Needed: 60 hubs a year, two per vehicle, to carry a press-on rail tyre and a floor wheel on a 25 mm axle with an 8 × 7 × 40 key.

Datum is the outer side of the axle's 6205 bearing, measured outward. The hub must press on the bearing's inner ring only (33.6 mm outside diameter). It passes a 45 mm opening in the bearing housing, which ends at 14 mm. The tyre has a 68.5 mm bore, is stretched onto a 70 mm seat and sits from 22 to 82 mm. The floor wheel's flat face lies at 82 mm and is held by three M6 × 45 screws on a 50 mm circle, through 32 mm of wheel. An end bolt clamps the whole stack. The key lies from 34 to 74 mm. Peak torque is 75 N m, possibly all on one wheel; wheel load is 1,100 N. The floor is wet at times.

Torque enters through the key and leaves by the tyre or by the floor wheel, so one solid piece of C45 carries all three. It is turned, knurled and reamed, then broached, tapped and zinc-plated.

A 40 mm nose runs through the 45 mm housing opening with 2.5 mm all round, and narrows to a 33 mm face that touches only the bearing's inner ring. From 21 mm outward the body is 70 mm for the tyre, which leaves 7 mm to the housing. The tyre, stretched by 1.5 mm, grips a rolled diamond knurl of 1 mm pitch from 22 to 82 mm, 70 mm over its crests. At that radius 75 N m is 2.1 kN, or 0.16 MPa of shear over the seat, which is little for polyurethane. On a smooth, wet seat with a friction of 0.2 the tyre would have to press with 0.8 MPa; its stretch gives 0.3 at most, so it would slip round. The bore is reamed and the outer face finished after the rolling, so that no burr lifts the floor wheel. The model shows the knurl plain, as it does the threads, so the drawing calls it out.

With all 75 N m on one hub, the key pushes with 75 / 0.0125 = 6 kN. Over 32 mm of straight key and 3 mm of height that is 63 MPa, which C45 takes easily. The M6 threads are 16 mm deep for 13 mm of screw. The nearest ones sit 60° from the keyway, where the wall is full.

The model, in build123d:

```python
"""Drive hub.

z points outward, and z = 0 is the face on which the floor wheel sits; the brief's datum, the bearing's outer side, is z = -82.
"""

import functools
import math
from build123d import *

GAUGE, PIPE, RAIL_PLAY = 425, 51, 5
FLANGE_Y = (GAUGE + PIPE) / 2 + RAIL_PLAY
JOURNAL_D = 25
SHOULDER_Y = 146
BEARING_W = 15
TREAD_Y, HUB_D, NOSE_D, WHEEL_SCREW_R = 182, 70, 40, 25
NOSE_Y = SHOULDER_Y + BEARING_W
KEY_W = 8
KEY_RISE = 3.3
CUT = Mode.SUBTRACT
piece = functools.cache


def sin(degrees):
    return math.sin(math.radians(degrees))


def cos(degrees):
    return math.cos(math.radians(degrees))


def tan(degrees):
    return math.tan(math.radians(degrees))


def polar(r, degrees, about=(0, 0)):
    return about[0] + r * cos(degrees), about[1] + r * sin(degrees)


def ring_of(r, count, start=0):
    return [polar(r, start + 360 * k / count) for k in range(count)]


def outline(*points):
    """A face through corners (x, y), or (x, y, radius) where the corner is rounded."""
    at, turns = [Vector(p[0], p[1]) for p in points], []
    for k, p in enumerate(points):
        if len(p) > 2 and p[2]:
            a, b = (at[k - 1] - at[k]).normalized(), (at[(k + 1) % len(at)] - at[k]).normalized()
            half = a.get_angle(b) / 2
            turns.append([at[k] + a * p[2] / tan(half), at[k] + (a + b).normalized() * p[2] * (1 / sin(half) - 1), at[k] + b * p[2] / tan(half)])
        else:
            turns.append([at[k]])
    edges = []
    for here, ahead in zip(turns, turns[1:] + turns[:1]):
        if len(here) == 3:
            edges.append(Edge.make_three_point_arc(*here))
        if (ahead[0] - here[-1]).length > 1e-6:
            edges.append(Edge.make_line(here[-1], ahead[0]))
    return Face(Wire(edges))


def block(x0, x1, y0, y1, z0, z1, r=0, about=Axis.Z, mode=Mode.ADD):
    """A box between these faces; r rounds the edges along one axis, or all of them."""
    box = Solid.make_box(x1 - x0, y1 - y0, z1 - z0, Plane((x0, y0, z0)))
    add(box.fillet(r, box.edges().filter_by(about) if about else box.edges()) if r else box, mode=mode)


def rod(d, a, b, mode=Mode.ADD):
    way = Vector(b) - Vector(a)
    add(Solid.make_cylinder(d / 2, way.length, Plane(a, z_dir=way)), mode=mode)


def bore(d, a, b):
    rod(d, a, b, CUT)


def turned(*points, mode=Mode.ADD):
    """Revolves the half section through (radius, z) about z."""
    add(Solid.revolve(Plane.XZ * outline(*points), 360, Axis.Z), mode=mode)


def keyway(d, width, rise, z0, z1):
    block(0, d / 2 + rise, -width / 2, width / 2, z0, z1, mode=CUT)


def roller_nose():
    """The half section of the bore and of the nose that bears on the bearing, measured from the floor wheel's face."""
    nose, r = NOSE_Y - FLANGE_Y, JOURNAL_D / 2
    return [(r, nose + 0.5), (r + 0.5, nose), (r + 4, nose), (NOSE_D / 2, nose + 2), (NOSE_D / 2, TREAD_Y - FLANGE_Y)]


WHEEL_SCREWS, WHEEL_SCREW_DEPTHS = ring_of(WHEEL_SCREW_R, 3, 60), (16, 20)


@piece
def make_drive_hub():
    """The tyre's seat is drawn plain, over the crests of its knurl: diamond, 1 mm pitch, rolled from z = -60 to 0."""
    low = TREAD_Y - FLANGE_Y
    with BuildPart() as hub:
        turned(*roller_nose(), (HUB_D / 2 - 1, low), (HUB_D / 2, low + 1), (HUB_D / 2, 0), (roller_nose()[0][0], 0))
        keyway(JOURNAL_D, KEY_W, KEY_RISE, NOSE_Y - FLANGE_Y, 0)
        for x, y in WHEEL_SCREWS:
            for d, deep in zip((6, 5), WHEEL_SCREW_DEPTHS):
                bore(d, (x, y, 0), (x, y, -deep))
    return hub.part


result = make_drive_hub()
```
